- Clamps cables up to 25 mm² in a breaker's terminal. It turns in place: its tip pushes on a fixed copper plate and its thread draws a steel cage forward.
- From the plate, along the axis: the cage's M5 x 0.8 thread is 5.1 mm long and travels from 0.3-5.4 mm to 6.9-12.0 mm. A plastic collar at 15.3 mm closes the pocket.
- The screwdriver comes through a 6.5 mm hole in that collar. The screw must never fall out through it.
- Tightening torque 2.5 Nm, with a PZ2 or a flat blade.
- Indoor air, -25 to 40 °C, no rust.
- 800,000 a year.

At 2.5 Nm an M5 screw pushes with roughly 2.5 Nm / (0.2 x 5 mm) = 2,500 N. Over its 14.2 mm² stress area that is about 176 MPa, light work for hardened boron steel. Heading in two blows and thread rolling suit 800,000 a year and leave no chips.

The head is 8 mm across, so it can't pass the 6.5 mm hole. The shank is 12.7 mm long, which leaves 0.7 mm between the head and the cage at its foremost. With a 2.4 mm head the screw measures 15.1 mm, so it has only 0.2 mm to move under the collar.

The tip is flat, 4 mm across inside a 0.5 mm bevel, and spreads the force to about 200 MPa on the copper. The head has a cross recess 2 mm deep and a slot 1 mm deep, so either driver fits. Zinc plating keeps off rust.

The part in build123d (millimetres):

```python
"""Terminal screw. The tip stands on z = 0."""

import math
from build123d import *

SCREW_D = 5
SCREW_L = 12.7
HEAD_D = 8
HEAD_H = 2.4
CROSS_L, CROSS_W, CROSS_DEEP, SLOT_DEEP = 4.4, 1.1, 2, 1  # a PZ2 recess with a slot, its walls straight


def line(corners, close=False):
    """Straight lines through the corners; a third number rounds its corner."""
    points = [c if isinstance(c, Vector) else Vector(*c[:2]) for c in corners]
    radii = [c[2] if isinstance(c, tuple) and len(c) > 2 else 0 for c in corners]
    return rounded(points, radii, close)


def rounded(points, radii, close=False):
    stops = []
    for before, here, after, radius in zip([points[-1], *points], points, [*points[1:], points[0]], radii):
        back, on = (before - here).normalized(), (after - here).normalized()
        half = math.radians(back.get_angle(on)) / 2
        reach = radius and radius / math.tan(half)
        crown = radius and here + (back + on).normalized() * (radius / math.sin(half) - radius)
        stops.append((here + back * reach, crown, here + on * reach))
    edges = []
    for (start, crown, end), following in zip(stops, stops[1:] + stops[:close]):
        if crown:
            edges.append(Edge.make_three_point_arc(start, crown, end))
        edges.append(Edge.make_line(end, following[0]))
    return Wire(edges)


def profile(corners):
    face = Face(line(corners, close=True))
    return face if face.normal_at().Z > 0 else -face


def turning(section):
    """A round piece about z, from its half section in (radius, z)."""
    return Solid.revolve(Plane.XZ * profile(section), 360, Axis.Z)


def screw_section(r):
    top = SCREW_L + HEAD_H
    return [(0, 0), (SCREW_D / 2 - 0.5, 0), (r, 0.5), (r, SCREW_L), (HEAD_D / 2, SCREW_L, 0.2), (HEAD_D / 2, top, 0.6), (0, top)]


top = SCREW_L + HEAD_H
with BuildPart() as screw:
    add(turning(screw_section(SCREW_D / 2)))
    with BuildSketch(Plane.XY.offset(top)):
        Rectangle(CROSS_L, CROSS_W)
        Rectangle(CROSS_W, CROSS_L)
    extrude(amount=-CROSS_DEEP, mode=Mode.SUBTRACT)
    with Locations((0, 0, top)):
        Box(HEAD_D + 1, CROSS_W, 2 * SLOT_DEEP, mode=Mode.SUBTRACT)

result = screw.part
```
